- Grips the cores that run through the hollow wrist joints of a robot, so that twist and pull stop here and never reach a plug.
- Cores: two supply cores of Ø1.6 and one bus bundle of Ø2.0. They arrive with their plugs already on, and the plugs are too big for a close hole.
- Seats: a Ø10 hole in a 3.4 mm plate, and the Ø10 mouth of a tube, whose edge has a 1 mm round and whose end face is Ø14. The same piece must suit both.
- A turning tube begins 1.5 mm behind the plate.
- The cores twist by up to a full turn each way beyond the grip.
- It must go in by hand and come out for service.
- 0 to 50 °C, traces of grease.
- Four in each arm, 6,000 a year.

Since the plugs are already on, the cores have to enter from the side. Each of the three holes therefore has a slit 0.6 mm wide running out to the edge. The holes sit at 2.2 mm from the centre, 120° apart, which keeps the cores close to the axis, where a turn stretches them least.

The seat does the clamping. The body is Ø10.5 and goes into Ø10, so its outline must shrink by π × 0.5 = 1.6 mm. The three slits offer 1.8 mm, so they all but close, and the rubber shuts round cores that match their holes.

NBR resists the grease and is soft enough to push in by thumb. A 0.6 mm chamfer starts it, and a rim of Ø13.5, 1 mm thick, stops it and gives a grip for pulling it out. The body is 4 mm deep. Behind the plate it ends 0.9 mm short of the turning tube.

The tube's mouth sets the rim's size. The round there runs out to Ø12, so a rim of Ø12 would have no flat under it and could be pushed or drawn into the round. The seat also draws the rim in with the body, by up to 0.5 mm across. From Ø13.5 that leaves Ø13, which reaches 0.5 mm onto the tube's end face all round.

The model, in build123d:

```python
"""Small cable bush."""

import math
from dataclasses import dataclass
from build123d import *

SLIP = 0.02
COUPLING_SLIP = 0.06
PRESS = 0.015
BRANCH_STEP = 0.5  # a branch is so much slimmer than its barrel, on the radius
BORE_RELIEF = 0.3
SEAT_LIP = 1.5
ROTOR_FLOAT = 0.2  # a shock lifts the rotor so far against its spring, until the rear bearing's flange meets the casing
AIR = 0.6
RING_FACE = 2.9
HEAD = 2.5
LID = 3
RING_PILOT = 1.5
RING_HUB_WALL = 3
PLATE = 3.42
PILLAR = 10
SPACER = 3.5
BUS_WIRE = 2
BUNDLE_R = 2.2
BUSH = 4
BUSH_RIM = 1
BUSH_REACH = 1.75  # of the rim beyond its seat: 1 over the round of the tube's mouth, 0.25 that the seat draws in, 0.5 on the flat
BUSH_SLIT = 0.6
BUSH_PRESS = 0.25


@dataclass(frozen=True)
class Connector:
    """A keyed socket that lies on a board, and its plug."""

    name: str
    series: str
    size: tuple  # the socket's depth, width and height
    plug: tuple  # how far the plug goes in, how far it stands out, and its width
    pitch: float
    grams: float
    pegged: bool = False
    pins: int = 0  # that are thick, and bent down behind it


SMALL_HARNESS = Connector("Small harness", "Micro-Fit 3.0, 1 x 2, latched, 8.5 A", (9.9, 9.65, 4.4), (6.5, 7.5, 6.85), 3, 0.5, True)
SMALL_MOTOR = Connector("Small motor", "Micro-Fit 3.0, 1 x 3, latched, 8.5 A", (9.9, 12.65, 4.4), (6.5, 7.5, 9.85), 3, 0.7, True)


class Size:
    """One size of joint. z runs along its axis from the branch's axis toward the cap, x along the branch."""

    def __init_subclass__(s):
        s.shoulder = s.end - s.seam  # of the link at the joint's output
        s.neck_end = s.shoulder + s.neck
        s.spigot_r = s.gear_r - s.neck_wall
        s.branch_r = s.r - BRANCH_STEP
        s.gear_seat_r, s.bore_r = s.gear_r + COUPLING_SLIP - SLIP, s.gear_r + BORE_RELIEF
        s.ring_top = s.gear_face + s.ring
        s.bearing_top = s.gear_back - s.hat
        s.plate_top = s.gear_back + s.plate
        s.ledge = s.plate_top + s.plate_flange
        s.ledge_top = s.ledge + s.ledge_thick
        s.casing_r = s.stator_r + s.casing_wall
        s.stack_top = s.stack_foot + s.stack
        s.hub_foot = s.back - SEAT_LIP - s.spring_room
        s.rear_bearing = s.hub_foot - s.bearing[2]
        s.casing_floor = s.rear_bearing + s.bearing_flange[1] + ROTOR_FLOAT
        s.back_wall = s.back - s.casing_floor
        s.front_bearing = s.plate_top - s.bearing[2]
        s.journal_r, s.seat_r, s.shaft_r = s.bearing[0] / 2, s.bearing[1] / 2, s.bearing[0] / 2 - 0.5
        s.brake_top = s.back + s.brake_height
        s.hub_top = s.brake_top + AIR
        s.tube_r, s.tube_seat = s.tube_bearing[0] / 2, s.hub_top - RING_PILOT - s.tube_bearing[2]
        s.tube_mouth, s.ring_hub_r = s.hub_end - 1.5, s.tube_r + RING_HUB_WALL
        s.head_foot = s.brake_top + RING_FACE + AIR
        s.carrier = s.head_foot + HEAD + LID
        s.carrier_top = s.carrier + PLATE
        s.board = s.carrier_top + SPACER
        s.cap_seat = s.carrier_top + PILLAR + s.cap_wall
        s.cup_screw_r = s.stator_r - 2.6  # the motor's leads come up on this circle too
        s.drop_r = (s.casing_r + s.bore_r) / 2 + 1.1  # where leads go down between drive and housing
        s.clock_angles = (180 / s.screws, 180 + 540 / s.screws)


class Small(Size):
    """J4 to J6: strain wave gear of size 14."""

    name = kit = "Small"
    r, end, seam, blend, wall, rim = 38, -41.5, 4, 6, 3.3, 27
    top, crown, edge, draft, cap_wall = 64, 3.5, 10, 1.5, 2
    cap_screw_r, cap_angles, recess, boss_wall, notched = 31, (60, 180, 300), 6.3, 1.3, False
    neck, neck_wall, screws, out_screws, radial = 9.5, 3, 8, 8, (3, 8)
    gear_r, ring_r, race_r, spline_r = 35, 25, 27.5, 18
    gear_face, ring, gear_back, hat, cam_top = -37.5, 6, -14.5, 2.5, -30
    gear_screw_r, gear_screw, out_screw_r, out_screw, clock_length = 32, (3, 20), 22, (3, 16), 12
    plate, plate_flange, ledge_thick, lip = 2.5, 3, 4.5, 1.5
    stator_r, gap_r, stack_foot, stack, winding, casing_wall, back = 25, 15, -6, 13, 3.3, 3.3, 18
    bearing, seal, nose_seal, shaft_bore, shaft_nose, magnet_seat_r = (17, 26, 5), (23, 3), 22, 13, -41, 9.75
    bearing_flange, cam_press = (28, 1.1), PRESS  # F6803
    preload, spring_free, spring_room, spring_solid = 70, 3.3, 1.5, 0.8  # the gear thrusts back with 52
    tube_bearing, tube_bore, hub_end = (12, 18, 4), 10, -48
    brake_r, brake_height, brake_screw_r, brake_screw, hub_r, foot_r, collar_r, flats = 20, 12, 17.8, 16, 10.5, 9.8, 12, 21.4
    output_ring_r, motor_ring_r, head_r, head_screw_r, cup_screw, carrier_screw = 12.3, 16.2, 20.3, 18.6, 25, 30
    board_r, chord, board_screw_r, notch_r, pad = 32, 24.5, 24, cap_screw_r, (-11, 19, -5, 28)
    harness, motor_plug, wire, shaft_x, branch_x, tie_x, motor_mouth = SMALL_HARNESS, SMALL_MOTOR, 1.6, -14.5, 4, 18, (-2, -13.5)  # 18 AWG
    gear = "strain wave gear unit, size 14, ratio 100, high torque, hollow, with crossed roller bearing (SHG-14-100)"
    motor = "frameless torque motor 50 x 20, 48 V, 0.4 N m at 3 A, 150 W"
    rated, peak, holding = 14, 36, 0.35
    grams = dict(flexspline=40, ring=42, cam=26, outer=150, inner=120, stator=115, rotor=30, brake=75)


def section(*points, plane=Plane.XZ):
    """A closed outline through (r, z). A third number chamfers the corner, or rounds it if it is negative."""
    with BuildSketch() as sketch:
        Polygon(*(p[:2] for p in points), align=None)
        for r, z, size in (p for p in points if len(p) == 3):
            corner = sketch.vertices().sort_by_distance((r, z, 0))[0]
            chamfer(corner, size) if size > 0 else fillet(corner, -size)
    return sketch.face().moved(Location(plane))


def polar(r, angle, z=0):
    return Vector(r * math.cos(math.radians(angle)), r * math.sin(math.radians(angle)), z)


def in_bundle(side):
    """Where a core lies beside the others: the bus (0) on x, +48 V (1) and 0 V (-1) to its sides."""
    return polar(BUNDLE_R, 120 * side)


s = Small
wire = Small.wire

r, rim = s.tube_bore / 2 + BUSH_PRESS, s.tube_bore / 2 + BUSH_REACH
with BuildPart() as part:
    revolve(section((0, -BUSH), (r, -BUSH, 0.6), (r, 0), (rim, 0), (rim, BUSH_RIM), (0, BUSH_RIM)), Axis.Z)
    with BuildSketch():
        for side in (-1, 0, 1):
            with Locations(Pos(in_bundle(side)) * Rot(0, 0, 120 * side)):
                Circle((wire if side else BUS_WIRE) / 2)
                Rectangle(rim, BUSH_SLIT, align=(Align.MIN, Align.CENTER))
    extrude(amount=BUSH, both=True, mode=Mode.SUBTRACT)

result = part.part
```
